The two tail panels of a drone lean together like a roof, and this part joins them at the ridge.

- Each panel slopes at 34°. Its end stops 41 mm down the slope from the line where the two chord planes would cross.
- Section at both ends: symmetrical, 188 mm long and about 18.5 mm thick. Measured from the panels' hinge line, it runs 125 mm forward and 63 mm back.
- A 10 mm carbon spar stands 21 mm out of each panel, in the chord plane, 85 mm ahead of the hinge line. Both are bonded in.
- Ahead of the hinge line, a 3 mm plywood rib closes each panel and is bonded to this part's end face. Behind it, a control surface swings 25° each way, about 2 mm from that face, and must stay free.
- Each panel bears up to about 55 N of air load.
- Outdoors, in full sun, at the far end of the aircraft, so light.
- Yearly need: 100.

A sharp ridge would leave the spars' ends little material and make a poor corner for the air. I sweep the section round a bend of 40 mm radius instead, and add a straight stub of 14 mm at each end to meet the panels squarely.

It is printed in ASA, which lasts in the sun, standing on its nose on a raft. The skins then rise nearly upright, and the hollows' roofs are bridges of 15 mm at most. With the crown up, the hollows would need support all through, even where the rear one is only 2 mm high. At 100 a year, a mould for such a hollow bend would not pay.

Inside it is hollow from end to end, with a skin of 0.8 to 1.2 mm, which thickens to 1.8 mm toward the nose. A solid band 13 mm wide remains round the spars, because most of the load comes in at their sockets. Each socket is 10.3 mm wide and 22 mm deep, so the spar's 21 mm goes fully home with room for glue. A wedge-shaped hollow lightens the rear part as well; the thin trailing edge stays solid.

The part in build123d (millimetres):

```python
"""Tail apex. The bend between the two panels, about its centre."""

import math
from collections import namedtuple
from build123d import *

GLUE = 0.1
TOP_SHEET = 0.3
SHELL_WALL = 0.9
TAIL_SLOPE = 34
TAIL_NOSE = 125
TAIL_AFT = 63
TAIL_HIGH = 5.8
APEX_R = 40
APEX_STUB = 14
TAIL_SPAR_Y, TAIL_SPAR_D, TAIL_SPAR_ENDS = 85, 10, (13, 22)
Foil = namedtuple("Foil", "nose hinge tail high slope under sweep", defaults=(0,))
TAIL_FOIL = Foil(TAIL_NOSE, 0, -TAIL_AFT, TAIL_HIGH, (TAIL_HIGH - TOP_SHEET) / TAIL_AFT, 1)
ACROSS = Location(Plane.YZ)


def at(place, *point):
    return (place * Pos(*point)).position


def steps(first, last, count):
    return [first + (last - first) * k / (count - 1) for k in range(count)]


def lines(*points):
    return [Edge.make_line(a, b) for a, b in zip(points, points[1:])]


def spline(points, closed=False):
    return Edge.make_spline([Vector(p) for p in points], periodic=closed, parameters=list(range(len(points) + closed)))


def block(x=(-2000, 2000), y=(-2000, 2000), z=(-2000, 2000)):
    return Solid.make_box(x[1] - x[0], y[1] - y[0], z[1] - z[0], Plane((x[0], y[0], z[0])))


def bar(d, start, end):
    start, end = Vector(start), Vector(end)
    return Solid.make_cylinder(d / 2, (end - start).length, Plane(start, z_dir=end - start))


def naca(s):
    return 5 * (0.2969 * s**0.5 - 0.126 * s - 0.3516 * s**2 + 0.2843 * s**3 - 0.1036 * s**4)


def contour(foil, side, inset=0.0, short=0.0, start=0.0):
    """(y, z) of the upper (1) or lower (-1) surface, from the leading edge to short of the hinge, where it has the foil's height and slope."""
    share = 1 if side > 0 else foil.under
    front, chord, high, slope = foil.nose - foil.hinge, foil.nose - foil.tail, foil.high * share, foil.slope * share
    rate = (naca(front / chord + 1e-4) - naca(front / chord - 1e-4)) / 2e-4 / chord
    full = (-slope - 4 * high / front) / (rate - 4 * naca(front / chord) / front)
    height = lambda d: full * naca(d / chord) + (high - full * naca(front / chord)) * (d / front) ** 4
    points = []
    for t in steps(start, 1, 13):
        d = (front - short) * t * t
        angle = math.atan2(height(d + 1e-3) - height(d - 1e-3), 2e-3) if t else math.pi / 2
        points.append((foil.nose - d - inset * math.sin(angle) * math.hypot(1, foil.sweep), side * (height(d) - inset * math.cos(angle))))
    return points


def profile(foil, inset=0.0, end=None, top=None):
    """The whole section as a flat face (x forward, y up), cut off at end; the flanks behind the hinge are straight. top is another inset for the upper surface."""
    end = foil.hinge if end is None else end
    upper, lower = (contour(foil, side, deep, max(end - foil.hinge, 0)) for side, deep in ((1, top or inset), (-1, inset)))
    sides, edges = [], []
    for side, points in ((1, upper), (-1, upper[:1] + lower[1:])):
        edges.append(spline(points))
        last = points[-1]
        if end < foil.hinge:
            last = (end, last[1] - side * foil.slope * (1 if side > 0 else foil.under) * (last[0] - end))
            edges += lines(points[-1], last)
        sides.append(last)
    return Face(Wire(edges + lines(*sides)))


def hollow(foil, wall):
    """A smaller foil, for the room in a printed piece."""
    return foil._replace(nose=foil.nose - 4 * wall, high=foil.high - wall * 2 / (1 + foil.under), under=(foil.high * foil.under - wall) / (foil.high - wall))


def tail_pockets(*spans):
    """Rooms in the tail's section, between the given y."""
    whole = profile(hollow(TAIL_FOIL, SHELL_WALL))
    return [whole & block(x=span, z=(-1, 1)) for span in spans]


right = Rot(0, TAIL_SLOPE, 0) * Pos(0, 0, APEX_R)
end = Plane(right * ACROSS)
bend = Axis((0, 0, 0), (0, -1, 0))
with BuildSketch() as section:
    add(profile(TAIL_FOIL, 0, -TAIL_AFT))
    add(tail_pockets((0, TAIL_SPAR_Y - 6.5), (TAIL_SPAR_Y + 6.5, TAIL_NOSE - 6)), mode=Mode.SUBTRACT)
    Polygon((-1.5, 4.7), (-46, 1), (-46, -1), (-1.5, -4.7), align=None, mode=Mode.SUBTRACT)
face = end * section.face()
with BuildPart() as part:
    revolve(face, bend, 2 * TAIL_SLOPE)
    stub = extrude(face, APEX_STUB - GLUE, dir=end.z_dir)
    mirror(stub, Plane.YZ)
    socket = bar(TAIL_SPAR_D + 0.3, at(right, APEX_STUB - TAIL_SPAR_ENDS[1], TAIL_SPAR_Y, 0), at(right, 30, TAIL_SPAR_Y, 0))
    add([socket, socket.mirror(Plane.YZ)], mode=Mode.SUBTRACT)

result = part.part
```
